A drone's folding arm has to be locked by a bare or gloved hand, hundreds of times a season, in dust and spray. You design the ring that does the locking; 1,200 a year.

Measure x outward from the face where the joint's halves meet. The inner half sends a part-round tongue across the joint, tapered 6° a side, from 46.6 mm diameter at x 20 to 43.1 at x 37. The outer half has a 48 mm collar up to x 20, then a 42.92 land to x 44, a 38 relief to x 66 and an M42 x 3 thread to x 79. Your part must draw the tongue tight, keep some travel for wear, release it fully, and never come off.

A spring leaf, 12 mm wide, lies 24.3 mm from the axis and reaches x 32. It may be lifted 2 mm, and should click as a guard against loosening. The rotor lifts with up to 147 N at x 451.

The thread and the taper are given, so the sleeve is a nut with a conical mouth. The mouth is 46 mm at x 23 and seats on the tongue only, which leaves 3 mm before the collar as the taper wears. Six degrees is less than the friction angle of about 8.5° at a coefficient of 0.15, so the cone holds itself.

Behind it a plain 43 mm bore slides on the land and keeps the sleeve square. Five turns move it 15 mm and put its mouth at x 38, 1 mm past the tongue. An M4 stop screw running in the relief ends the travel there.

Outside it is 52 mm, with six flats at 49.6 across. A flat lifts the leaf by 0.5 mm and a corner by 1.7 mm, which makes the click. Each flat has a shallow flute for wet fingers. I turn it from 6061, mill the flats, tumble the edges and hard anodise it 25 µm against wear.

The model, in CadQuery:

```python
"""Lock sleeve."""

import math
import cadquery as cq

LEAD_IN = 0.5
CATCH_PAD = 24.3
BARREL_D = 46
TAPER = 6
GUIDE_D = 43
LOCK_D, LOCK_PITCH, LOCK_TURNS = 42, 3, 5  # M42 x 3
LOCK_FROM = 66
SLEEVE_THREAD_X = 53
TAIL_X = 79
SLEEVE_D, SLEEVE_X, SLEEVE_FLATS, FLATS_X = 52, 23, 49.6, 67
FLUTE_X, FLUTE_L, FLUTE_D, FLUTE_DEPTH = 35, 30, 25, 1.2


def tan(degrees):
    return math.tan(math.radians(degrees))


def chamfered(corners):
    """The points of an outline; a corner with a third number is cut off by that much."""
    points = []
    for before, here, after in zip(corners[-1:] + corners[:-1], corners, corners[1:] + corners[:1]):
        if len(here) == 2:
            points.append(here)
            continue
        for other in (before, after):
            run = math.dist(here[:2], other[:2])
            points.append(tuple(here[i] + (other[i] - here[i]) * here[2] / run for i in (0, 1)))
    return points


# (radius, length) corners
SLEEVE_PROFILE = [(CATCH_PAD - 0.3, SLEEVE_X), (SLEEVE_D / 2, SLEEVE_X + 3), (SLEEVE_D / 2, TAIL_X, 1.5)]
SLEEVE_SEAT = [(GUIDE_D / 2, SLEEVE_THREAD_X - 0.5), (GUIDE_D / 2, SLEEVE_X + (BARREL_D - GUIDE_D) / 2 / tan(TAPER)), (BARREL_D / 2, SLEEVE_X, LEAD_IN)]
SLEEVE_BORE = [(LOCK_D / 2, TAIL_X, LEAD_IN), (LOCK_D / 2, SLEEVE_THREAD_X), *SLEEVE_SEAT]
STOP_X = LOCK_FROM - LOCK_TURNS * LOCK_PITCH - 2  # an M4 set screw runs in the thread's relief, and keeps the freed sleeve on its thread

# six flats for the hand and the catch
corner_r = SLEEVE_FLATS / 2 / math.cos(math.radians(30))
hexagon = [
    (corner_r * math.cos(math.radians(a)), corner_r * math.sin(math.radians(a)))
    for a in range(30, 390, 60)
]
flats = cq.Workplane("YZ").circle(SLEEVE_D).polyline(hexagon).close().extrude(FLATS_X)

# a flute in each
flutes = (
    cq.Workplane("YZ", origin=(FLUTE_X, 0, 0))
    .polarArray((SLEEVE_FLATS + FLUTE_D) / 2 - FLUTE_DEPTH, 0, 360, 6)
    .circle(FLUTE_D / 2)
    .extrude(FLUTE_L)
)

stop_hole = cq.Workplane("XY", origin=(STOP_X, 0, SLEEVE_D / 2)).circle(2).extrude(-6)

sleeve = (
    cq.Workplane("XY")
    .polyline([(x, r) for r, x in chamfered(SLEEVE_PROFILE + SLEEVE_BORE)])
    .close()
    .revolve(360, (0, 0, 0), (1, 0, 0))
    .cut(flats)
    .cut(flutes)
    .cut(stop_hole)
)

result = sleeve
```
